A folding fabric bellows closes the open front of our plasma gantry's beam. It needs a guide behind it, along the top and along the bottom, so that its pleats can't sag back into the carriage.

The beam is a folded channel of 3 mm steel. Measure depth from the outside of its front lips and height from the inside of the flange. The lips cover the first 13 mm of height. The pleats lie from 5 to 29 mm deep, and their edges run 2 mm off the flange. The carriage passes behind and through this zone, and comes to 15 mm from the flange within the first 65 mm of depth. The end plates inside the beam are 1,514 mm apart.

The only load is the bellows itself, 500 g in two halves, sliding along. Expect damp air and metal dust. We need 1,000 a year, two for each gantry.

The guide has to stand behind the pleats, catch their edges and stay under the carriage. A plain angle does this. One leg lies on the flange, where it can be stitch-welded; the other stands up 2 mm behind the pleats and forms a slot with the beam's lip.

The standing leg is 12 mm high. It laps the pleats by 10 mm, as their edges run 2 mm off the flange, and leaves 3 mm to the carriage. The lying leg is 12 mm too.

With only 500 g to guide, 1.5 mm DC01 sheet is enough. It is laser-cut and folded once, with an inside radius of 1.5 mm. Steel can be welded to the beam and coated with it. At 1,500 mm long it ends 7 mm short of each end plate and needs no trimming.

CAD program (build123d, mm):

```python
"""Bellows track. Its heel lies at the origin."""

from build123d import *

TRACK_T = 1.5
TRACK_LEG = 12
TRACK_HALF = 750


def folded(plane, corners, t):
    """The section of a bent sheet, from the corners of its middle line; the inside radius is the thickness."""
    with BuildSketch() as section:
        with BuildLine():
            FilletPolyline(*corners, radius=1.5 * t)
        trace(line_width=t)
    return plane * section.sketch


middle = TRACK_T / 2
with BuildPart() as track:
    extrude(folded(Plane.YZ, [(middle, TRACK_LEG), (middle, middle), (TRACK_LEG, middle)], TRACK_T), amount=TRACK_HALF, both=True)

result = track.part
```
